A 400 W servo motor sticks out of the side of a robot's elbow, and students stand next to it. Close that opening.

Datum: motor axis, with z = 0 on the housing's machined face and z pointing outward. The motor's tail is 52 mm across and ends at z = 16. A plug beside it reaches 41 mm from the axis and z = 9.5. The opening has a 58 mm radius, cut flat 47 mm above the axis. The landing face round it has a 78 mm radius, cut flat 57 mm above the axis. It holds four M4 threads at radius 70 mm, at 0°, 180°, 240° and 300°, with 90° upward.

The motor must lose heat. There is no load beyond knocks. The room is dry, we build 60 a year, and we have no press tools.

A flat lid cannot clear a motor that stands 16 mm proud, and a pressed dome needs tools that we lack. A sand casting in A356 gives flange and dome in one piece.

The flange is 5 mm thick and follows the landing face. The dome rises to z = 23 with a 5 mm wall, so its inside lies at z = 18, 2 mm clear of the motor. Its sides run 59 mm from the axis, which covers the plug and still leaves the four screws outside on the flange. The walls lean 2° so that the pattern draws, and the outer edge of the dome is rounded by 5 mm.

Twelve 5.5 mm holes on a 58 mm circle let warm air out and are too small for a finger. Only the back is faced. The screw holes and vents are drilled.

CAD program (FreeCAD, mm):

```python
"""Elbow cover. Here the motor's axis is the y axis: the housing's machined face lies at y = -67, outward is -y, and z points up."""

import math

import FreeCAD as App
import Part
from FreeCAD import Vector


def polar(radius, angle, y, centre=(0, 0)):
    return Vector(centre[0] + radius * math.cos(math.radians(angle)), y, centre[1] + radius * math.sin(math.radians(angle)))


CLEAR = {3: 3.4, 4: 4.5, 5: 5.5, 6: 6.6, 8: 9, 10: 11, 12: 13.5}  # clearance holes
STOCK = 2.5  # left on a casting where it is machined
COVER_WALL = 5
ELBOW_RIGHT = -67
ELBOW_CAP_Y = -90
ELBOW_CAP_R = 59
ELBOW_CAP_TOP = 52
ELBOW_COVER_R = 78
ELBOW_FLANGE = 5
ELBOW_CAP_VENTS, ELBOW_VENT = [polar(58 / 2, 360 * k / 12, ELBOW_CAP_Y) for k in range(12)], 5.5
ELBOW_COVER_SCREWS = [polar(70, a, ELBOW_RIGHT - ELBOW_FLANGE) for a in (0, 180, 240, 300)]


def drafted(outline, back, front, angle):
    """A block from back to front whose outline shrinks with the draft."""
    shrink = (back - front) * math.tan(math.radians(angle))
    return Part.makeLoft([outline(back, 0), outline(front, shrink)], True, True)


def dished(outline, back, front, angle, radius):
    """A drafted block whose far edges are rounded."""
    block = drafted(outline, back, front, angle)
    return block.makeFillet(radius, [e for e in block.Edges if abs(e.CenterOfMass.y - front) < 0.001])


def holes(places, diameter, depth):
    return [Part.makeCylinder(diameter / 2, depth, place, Vector(0, 1, 0)) for place in places]


def skim(y, length=900, width=900, height=12):
    """What stands above a machined face."""
    return Part.makeBox(length, height, width, Vector(-length / 2, y, -width / 2))


def closed_outline(right, bottom):
    """A symmetric wire from the right half's points: the low end, then the start, middle and end of the top corner."""
    low, start, middle, end = right
    low_l, start_l, middle_l, end_l = [Vector(-p.x, p.y, p.z) for p in right]
    edges = [
        Part.Arc(start, middle, end).toShape(),
        Part.LineSegment(end, end_l).toShape(),
        Part.Arc(end_l, middle_l, start_l).toShape(),
    ]
    round_bottom = Part.Arc(low_l, bottom, low).toShape()
    if low.distanceToPoint(start) > 0.001:
        edges += [Part.LineSegment(start_l, low_l).toShape(), round_bottom, Part.LineSegment(low, start).toShape()]
    else:
        edges += [round_bottom]
    return Part.Wire(edges)


def clipped_circle(y, shrink):
    radius, top, corner = ELBOW_COVER_R - shrink, ELBOW_CAP_TOP + 4 - shrink, 6 - shrink
    z = top - corner
    centre = math.sqrt((radius - corner) ** 2 - z**2), z
    lean = math.degrees(math.atan2(centre[1], centre[0]))
    start, middle, end = [polar(corner, a, y, centre) for a in (lean, (lean + 90) / 2, 90)]
    return closed_outline([start, start, middle, end], Vector(0, y, -radius))


def elbow_cap(inset, y, shrink):
    radius, top, corner = ELBOW_CAP_R - inset, ELBOW_CAP_TOP - inset, 10 - inset
    lean = math.atan2(2, top + 6)  # of the side walls
    z = top - corner
    centre = radius - (corner + (z + 6) * math.sin(lean)) / math.cos(lean), z
    # where the side wall meets the round bottom
    low = lean - math.acos((radius * math.cos(lean) - shrink) / (radius - shrink))
    lean, low = math.degrees(lean), math.degrees(low)
    right = [polar(radius - shrink, low, y, (0, -6))]
    right += [polar(corner - shrink, a, y, centre) for a in (lean, (lean + 90) / 2, 90)]
    return closed_outline(right, Vector(0, y, -6 - radius + shrink))


def elbow_cover_blank():
    back, front = ELBOW_RIGHT + STOCK, ELBOW_RIGHT - ELBOW_FLANGE
    flange = drafted(clipped_circle, back, front, 2)
    cap = dished(lambda y, shrink: elbow_cap(0, y, shrink), front, ELBOW_CAP_Y, 2, 5)
    blank = flange.fuse(cap)
    face = [f for f in blank.Faces if abs(f.CenterOfMass.y - front) < 0.001][0]
    root = [e for w in face.Wires if not w.isSame(face.OuterWire) for e in w.Edges]
    return blank.makeFillet(2, root)


def elbow_cover_room():
    back = ELBOW_RIGHT + STOCK
    return dished(lambda y, shrink: elbow_cap(COVER_WALL, y, shrink), back, ELBOW_CAP_Y + COVER_WALL, 2, 2.5)


cover = elbow_cover_blank()
cover = cover.cut(elbow_cover_room())
cover = cover.cut(skim(ELBOW_RIGHT))
cover = cover.cut(holes(ELBOW_CAP_VENTS, ELBOW_VENT, COVER_WALL))
cover = cover.cut(holes(ELBOW_COVER_SCREWS, CLEAR[4], ELBOW_FLANGE))

result = cover
Part.show(result)
```
